Carries one end of a payload rail above the lid of a survey boat.

- Datum: the lid's top surface, at the middle of the block.
- Rail: a round tube, 19 mm outside, lying across the boat and bonded into a block at each end. The rail's end is flush with the block's outer face.
- Instrument clamps reach under the rail and need at least 11 mm there.
- Two M5 screws come up through the lid, 15 mm fore and aft of the rail's axis. Each has a bonded sealing washer between its head and the lid's underside. The holes must not leak into the block or out again, nor through the lid.
- Load: a quarter of 45 kg, and as much again sideways in a seaway.
- Salt spray, and hands and straps all around it.
- 100 a year.

The clamp sets the height. With the rail's axis 21 mm above the lid, 11.5 mm stay free under a 19 mm tube. The loads are small, about 110 N down and the same sideways, so the block's size follows from its holes.

It is milled from 6061-T6, 24 × 42 × 35 mm, and anodised. The 24 mm along the rail gives the adhesive a long joint. The bore is reamed to 19.1 mm, which leaves a thin film for the glue, with a 0.4 mm lead-in at each mouth. Above the bore 4.4 mm of metal remain.

The M5 threads are blind and 12 mm deep, so water cannot pass up through the block. Water that creeps under its foot could still follow a screw down through the lid; the sealing washer under the screw's head stops it there. At 15 mm from the axis they run up beside the bore and miss it by nearly 5 mm. With 3.5 mm of metal outside them, the block is 42 mm long. The upper corners are rounded to 4 mm, for hands and straps.

The part in FreeCAD (millimetres):

```python
"""Payload block."""

import FreeCAD as App
import Part
from FreeCAD import Vector

SIDES = (-1, 1)  # fore, aft
DOWN = Vector(0, 0, -1)
PORT = Vector(1, 0, 0)
PITCH = {3: 0.5, 4: 0.7, 5: 0.8, 6: 1, 8: 1.25, 10: 1.5}
LEAD_IN = 0.4
RAIL_BLOCK = (24, 42, 35)
RAIL_D = 19
RAIL_H = 21
RAIL_SCREWS = 30


def seat(d, depth, spot, face):
    """A reamed or bored hole with a lead-in at each mouth."""
    inward = face * -1
    return [
        Part.makeCylinder(d / 2, depth, spot, inward),
        Part.makeCone(d / 2 + LEAD_IN, d / 2, LEAD_IN, spot, inward),
        Part.makeCone(d / 2 + LEAD_IN, d / 2, LEAD_IN, spot + inward * depth, face),
    ]


def tapped(d, depth, spot, face):
    """A blind thread; the tap drill goes three pitches deeper and ends in its point."""
    inward = face * -1
    core, end = (d - PITCH[d]) / 2, depth + 3 * PITCH[d]
    return [
        Part.makeCylinder(d / 2, depth, spot, inward),
        Part.makeCylinder(core, end, spot, inward),
        Part.makeCone(core, 0, 0.6 * core, spot + inward * end, inward),
    ]


width, length, height = RAIL_BLOCK
part = Part.makeBox(width, length, height, Vector(-width / 2, -length / 2, 0))
top_edges = [
    e for e in part.Edges
    if abs(e.CenterOfMass.z - height) < 1e-6 and abs(e.Length - width) < 1e-6
]
part = part.makeFillet(4, top_edges)

tools = seat(RAIL_D + 0.1, width, Vector(width / 2, 0, RAIL_H), PORT)
for e in SIDES:
    tools += tapped(5, 12, Vector(0, e * RAIL_SCREWS / 2, 0), DOWN)
for tool in tools:
    part = part.cut(tool)

result = part.removeSplitter()
Part.show(result)
```
